We need 20,000 a year of a compound gear for the middle of a small four-stage gearmotor. It turns freely on a 1.2 mm steel pin at about 1,150 rpm. Heights are from its underside. A PA6 pinion, module 0.3 with 9 teeth and 3.45 mm over the tips, drives it 33:9 at 6.2 mm centres and stands between -0.35 and 1.35. It drives a glass-filled PA6 wheel of 32 teeth, module 0.3 and 9.85 mm over the tips, also at 6.2 mm, lying between 1.45 and 3.55, at 32:10. The pressure angle is 25 degrees. Below, a 2.6 mm bearing top reaches up to 0.2 and must carry and centre the gear until the pin is pushed in from above. The next part above starts at 3.9. With the output held, this gear passes 0.021 N m. Greased, indoors.

Both mating gears are nylon, so this one is acetal: unlike plastics wear less on each other. It is injection moulded in one piece, a 33-tooth wheel 1.0 mm thick under a 10-tooth pinion, 3.8 mm high in all, which leaves 0.1 mm to the part above.

At stall the pinion's teeth carry 0.021 N m / 1.48 mm = 14 N. With that on one tooth tip I estimate 52 MPa, and 55 on the wheel's teeth, against a yield of 65, to be tested. The tooth roots are fully rounded.

The bore is 1.24 mm, with a lead-in at the top, where the pin arrives. About 0.6 mm of wall remains under the pinion's roots. A recess 3 mm across and 0.3 deep sits over the bearing top and centres the gear until then. The pin gate breaks off in a small pocket of the same depth, so its stub cannot rub.

CAD program (FreeCAD, mm):

```python
"""Second gear. The output pin enters it from above; until then its recess centres it on the shaft carrier."""

import math
import FreeCAD as App
import Part
from FreeCAD import Vector

LEAD_IN = 0.3
PIN_X, MOTOR_X = 6.2, 11.6  # the gear pin's and the motor's axis
PIN_D = 1.2
PIN_PLAY = 0.04
STAGES = [(0.2, 9, 46, 0.7, 2.4, 9.2), (0.3, 9, 33, 0.33, 3.45, 10.1), (0.3, 10, 32, 0.35, 3.7, 9.85), (0.4, 8, 22, 0.22, 4.15, 9.85)]
PRESSURE_ANGLE, TIP_ROOM, BACKLASH = 25, 0.07, 0.04
SECOND_GEAR = (16.95, 17.95, 20.75)
GATE_R = 2.8  # from the axis; a pocket under each wheel hides the stub of its pin gate
THIN_GATE = (0.6, 1.6, 0.3)
CENTRING_D, CENTRING_H, CENTRING_R = 3, 0.3, 0.2  # the second gear's recess for the top of the shaft carrier
CENTRES = [MOTOR_X - PIN_X, PIN_X, PIN_X, PIN_X]


def polar(radius, degrees):
    return Vector(radius * math.cos(math.radians(degrees)), radius * math.sin(math.radians(degrees)), 0)


def involute(angle):
    return math.tan(angle) - angle


def teeth(number, pinion):
    """The involute outline of a stage's pinion or wheel, with full round roots and a tooth on +x. The wheel's shift is what leaves the backlash."""
    (module, small, large, shift, *tips), centres, angle = STAGES[number], CENTRES[number], math.radians(PRESSURE_ANGLE)
    working = math.acos(module * (small + large) / 2 * math.cos(angle) / centres)
    shifts = ((involute(working) - involute(angle)) * (small + large) - BACKLASH / module) / (2 * math.tan(angle))
    count, shift, (own, mate) = (small, shift, tips) if pinion else (large, shifts - shift, tips[::-1])
    base, tip, root = module * count / 2 * math.cos(angle), own / 2, centres - mate / 2 - TIP_ROOM

    def slope(radius):
        return math.acos(min(base / radius, 1))

    def half(radius):
        return math.degrees((math.pi / 2 + 2 * shift * math.tan(angle)) / count + involute(angle) - involute(slope(radius)))

    foot = root
    for _ in range(5):  # where the root's arc meets the flank
        gap = math.radians(180 / count - half(foot))
        foot = root + foot * gap * math.tan(math.pi / 4 - (slope(foot) + gap) / 2)
    start = max(base, foot)
    radii = [start + (tip - start) * (k / 5) ** 1.5 for k in range(6)]
    edges = []
    for k in range(count):
        at, then = 360 * k / count, 360 * (k + 1) / count
        for side in (-1, 1):
            flank = Part.BSplineCurve()
            flank.interpolate([polar(r, at + side * half(r)) for r in radii])
            edges.append(flank.toShape())
            if foot < base:
                edges.append(Part.LineSegment(polar(foot, at + side * half(base)), polar(base, at + side * half(base))).toShape())
        edges.append(Part.LineSegment(polar(tip, at - half(tip)), polar(tip, at + half(tip))).toShape())
        edges.append(Part.Arc(polar(foot, at + half(foot)), polar(root, (at + then) / 2), polar(foot, then - half(foot))).toShape())
    return Part.Face(Part.Wire(Part.sortEdges(edges)[0]))


def bore(d, depth, lead_in=LEAD_IN):
    """What a bore takes away, from its chamfered mouth at z = 0 upward."""
    mouth = Part.makeCone(d / 2 + lead_in, d / 2, lead_in)
    return mouth.fuse(Part.makeCylinder(d / 2, depth - lead_in, Vector(0, 0, lead_in)))


def compound_gear(number, heights, gate):
    """The wheel of one stage under the pinion of the next, loose on a pin."""
    low, face, top = heights
    wheel = teeth(number, False).extrude(Vector(0, 0, face - low))
    pinion = teeth(number + 1, True).extrude(Vector(0, 0, top - face)).translated(Vector(0, 0, face - low))
    room = bore(PIN_D + PIN_PLAY, top - low).rotated(Vector(0, 0, 0), Vector(1, 0, 0), 180).translated(Vector(0, 0, top - low))
    pocket = Part.makeCylinder(gate[1] / 2, gate[2], Vector(GATE_R, 0, 0))
    return wheel.fuse(pinion).removeSplitter().cut(room).cut(pocket)


recess = Part.makeCylinder(CENTRING_D / 2, CENTRING_H)
recess = recess.makeFillet(CENTRING_R, [e for e in recess.Edges if e.BoundBox.ZMin > CENTRING_H / 2])
gear = compound_gear(1, SECOND_GEAR, THIN_GATE).cut(recess)

result = gear.removeSplitter()
Part.show(result)
```
